Design the seal between a nitrogen nozzle and the flat port face in a wafer pod's floor. Four of them work under each pod, which presses them down by its own weight.

- An empty pod weighs only 4 kg and must still settle fully on its pins. Each seal may push back with 2 N at most.
- Nozzle: a pocket 13 mm in diameter and 4.5 mm deep, with a groove at its floor 15.6 mm across and 1.5 mm high. Gas arrives through a 4 mm bore.
- The seated pod's port face is 8.5 mm above the pocket's floor.
- Gas may start when the pod is still 2.6 mm above its seat. The seal must already touch by then.
- 10 L/min of dry nitrogen, 15 to 35 °C, cleanroom, alcohol wiping.
- Changed once a year by hand, without tools or glue.
- 1,200 a year for new units.

An empty pod has 39 N to press everything down, so the seal must be very soft over a long stroke. I make it a bellows with a 0.8 mm wall. From a 13 mm neck it widens to 18 mm and closes again to a 10 mm lip. Pressed down, the slanted walls bend; a straight tube would have to shorten along its wall and push back much harder. I expect about 1.6 N at the seat, to be tested.

It is 12 mm high, so the seated pod squeezes it by 12 - 8.5 = 3.5 mm. With the pod 2.6 mm higher, it is still squeezed by 0.9 and closes the port before gas starts.

The foot has a bead 15 mm across, which snaps under the pocket's 13 mm edge. At 1.8 mm high it is squeezed in the 1.5 mm groove and seals there. The 8.9 mm mouth is wider than the nozzle's bore and doesn't throttle the gas.

The material is FKM of 60 Shore A, moulded. The mould parts at the foot and at the widest diameter, and the rubber stretches by about 44% to come off its core.

CAD program (CadQuery, mm):

```python
"""Nozzle gasket. A bellows of 60 Shore A, buttoned into its nozzle. It should press with about 0.8 N when the pod is 2.6 mm above its seat and gas may start, and with about 1.6 N when the pod is seated."""

import cadquery as cq

GASKET_D = 18
GASKET_LAND = 10
GASKET_T = 12
GASKET_WALL = 0.8
GASKET_NECK = 13
GASKET_BEAD = (15, 1.8)
GASKET_SIDE = [(GASKET_NECK / 2, 0), (GASKET_NECK / 2, 5), (GASKET_D / 2, 7), (GASKET_D / 2, 8), (GASKET_LAND / 2, GASKET_T)]
UP = cq.Vector(0, 0, 1)


def beside(path, gap):
    """A path moved to its left."""
    points = [cq.Vector(*p) for p in path]
    normals = [UP.cross(b - a).normalized() for a, b in zip(points, points[1:])]
    moved = [p + (m + n) * (gap / (1 + m.dot(n))) for p, m, n in zip(points, normals[:1] + normals, normals + normals[-1:])]
    return [(p.x, p.y) for p in moved]


inside, (bead, bead_h) = beside(GASKET_SIDE, GASKET_WALL)[::-1], GASKET_BEAD
gasket = (
    cq.Workplane("XZ")
    .polyline([(bead / 2, 0), (bead / 2, bead_h), (GASKET_NECK / 2, bead_h), *GASKET_SIDE[1:], (inside[0][0], GASKET_T), *inside])
    .close()
    .revolve(360, (0, 0, 0), (0, 1, 0))
)

result = gasket
```
